- An idler gear in the slow stage of an air motor's reducer, between a 21-tooth sun and a fixed 81-tooth ring, both module 1, 20°.
- Its axis lies 25.5 mm from the sun's.
- It turns on a 10 mm hardened pin with two needle cages, 10 × 14 × 13 mm each, which run directly on pin and gear.
- Hardened washers, 24 mm across, bear on its ends.
- Greatest load: 2.25 kN at each mesh, 4.5 kN on the pin, reversing. Speed on the pin: 500 rpm.
- The ring's steel, at 30 HRC, stands about 700 MPa of contact stress.
- Grease lubricated.
- 900 a year.

The centre distance sets 30 teeth: 21 + 30 = 51, half of which is 25.5 mm at module 1.

The softer ring decides the width. At 28 mm its flanks see about 610 MPa, under the 700 MPa limit; at 20 mm they would see about 720. The 28 mm also hold both 13 mm cages.

The needles use the bore as their raceway, so it must be as hard as the teeth. I take 16MnCr5, turned, hobbed and case-hardened. The bore is then ground to 14.03 mm and both faces are ground for the washers. Some 6.7 mm of steel lies between bore and tooth roots, enough for a tough core between two hard cases.

The end edges have 0.3 mm chamfers. The gear has no hub, so the hob passes straight through.

CAD program (CadQuery, mm):

```python
"""Second planet."""

from math import acos, cos, degrees, pi, radians, sin, tan
import cadquery as cq

EDGE = 0.3
MODULE = 1
PRESSURE_ANGLE = 20
PLANET_TEETH = 30
BACKLASH = 0.05
SECOND_FACE = 28
PLANET_BORE = 14.03


def polar(r, angle):
    return r * cos(radians(angle)), r * sin(radians(angle))


def tip_d(module, count):
    return module * (count + 2)


def bush(bore, outside, length, edge=EDGE):
    return cq.Workplane("XY").circle(outside / 2).circle(bore / 2).extrude(length).edges("%CIRCLE").chamfer(edge)


def teeth(module, count, play):
    """Involute teeth, one of them on +x."""
    pitch_r, pressure = module * count / 2, radians(PRESSURE_ANGLE)
    base_r, low, high = pitch_r * cos(pressure), pitch_r - module, pitch_r + module
    root = low - module / 4
    thickness = pi * module / 2 - play

    def half_angle(r):
        roll = acos(min(base_r / r, 1))
        return degrees(thickness / 2 / pitch_r + tan(pressure) - pressure - tan(roll) + roll)

    start = max(base_r, low)
    radii = [start + (high - start) * share for share in (0, 0.12, 0.35, 0.65, 1)]
    step, foot = 360 / count, half_angle(low)

    outline = cq.Workplane("XY").moveTo(*polar(low, -foot))
    for k in range(count):
        middle = k * step
        rise = [polar(r, middle - half_angle(r)) for r in radii]
        fall = [polar(r, middle + half_angle(r)) for r in reversed(radii)]
        if start > low:
            outline = outline.lineTo(*rise[0])
        outline = (
            outline.spline(rise[1:], includeCurrent=True)
            .threePointArc(polar(high, middle), fall[0])
            .spline(fall[1:], includeCurrent=True)
        )
        if start > low:
            outline = outline.lineTo(*polar(low, middle + foot))
        outline = outline.threePointArc(polar(root, middle + step / 2), polar(low, middle + step - foot))
    return outline.close()


face = SECOND_FACE

gear = bush(PLANET_BORE, tip_d(MODULE, PLANET_TEETH), face).intersect(
    teeth(MODULE, PLANET_TEETH, BACKLASH).extrude(face)
)

result = gear
```
